Each rear wheel of a 1.5 kg combat robot sits directly on a gearmotor, which enters the chassis through a hole in the side wall. We need the part that holds the gearmotor to the outside of that wall. Build quantity: six a year.

From the motor's axis, on the wall's outer face:
- The hole is 25.4 across, with a side way for leads that reaches 14.5 forward.
- M2.5 threads in the wall, which is plastic, lie 13.5 above and below, 11.2 ahead and behind. Their screws have button heads, 1.4 high.
- The gearbox's face is flush with the wall. It has a 14 mm pilot, 2 high, and four M2 threads on an 18 mm circle, at 45°. Their screw heads are 1.6 high.
- The wheel's inner face turns 3.5 out from the wall.

Peak torque is 0.65 N m. The part must also cover the hole against chips.

The 3.5 mm between wall and wheel decides the form: a flat plate, with the screw heads on top. The M2 heads take 1.6 mm. A plate of 1.5 mm then leaves 0.4 mm to the turning wheel.

It is cut from 6061 sheet, 35.5 mm high and 33 mm wide, which covers both the motor's hole and the way for the leads. Corners are rounded to 1.5 mm.

The middle hole is reamed to 14.1 mm, so the gearbox's pilot centres the motor, and the small screws clamp it and carry its torque. They have 2.3 mm holes and the wall screws 2.8 mm. At a radius of 17.5 mm, four wall screws share the torque: 0.65 / 0.0175 / 4 = 9 N each, which is little even for threads in plastic.

The model, in CadQuery:

```python
"""Motor plate. x points up the wall and y along it; z = 0 lies on the wall's outer face."""

import math
import cadquery as cq

LEFT, RIGHT = 1, -1
SIDES = (LEFT, RIGHT)
CLEARANCE = {2: 2.3, 2.5: 2.8, 3: 3.3, 4: 4.4}
PILOT_D = 14
GEARBOX_CIRCLE = 18
PILOT_SEAT_D = PILOT_D + 0.1
GEARBOX_HOLES = [(a * GEARBOX_CIRCLE / math.sqrt(8), b * GEARBOX_CIRCLE / math.sqrt(8)) for a in SIDES for b in SIDES]
MOTOR_PLATE_HEIGHT, MOTOR_PLATE_WIDTH, MOTOR_PLATE_THICK, MOTOR_PLATE_R = 35.5, 33, 1.5, 1.5
MOTOR_PLATE_HOLES = [(a * 13.5, b * 11.2) for a in SIDES for b in SIDES]


plate = (
    cq.Workplane("XY")
    .rect(MOTOR_PLATE_HEIGHT, MOTOR_PLATE_WIDTH)
    .extrude(MOTOR_PLATE_THICK)
    .edges("|Z")
    .fillet(MOTOR_PLATE_R)
    .faces(">Z")
    .workplane(origin=(0, 0, MOTOR_PLATE_THICK))
    .hole(PILOT_SEAT_D)
    .pushPoints(MOTOR_PLATE_HOLES)
    .hole(CLEARANCE[2.5])
    .pushPoints(GEARBOX_HOLES)
    .hole(CLEARANCE[2])
)

result = plate
```
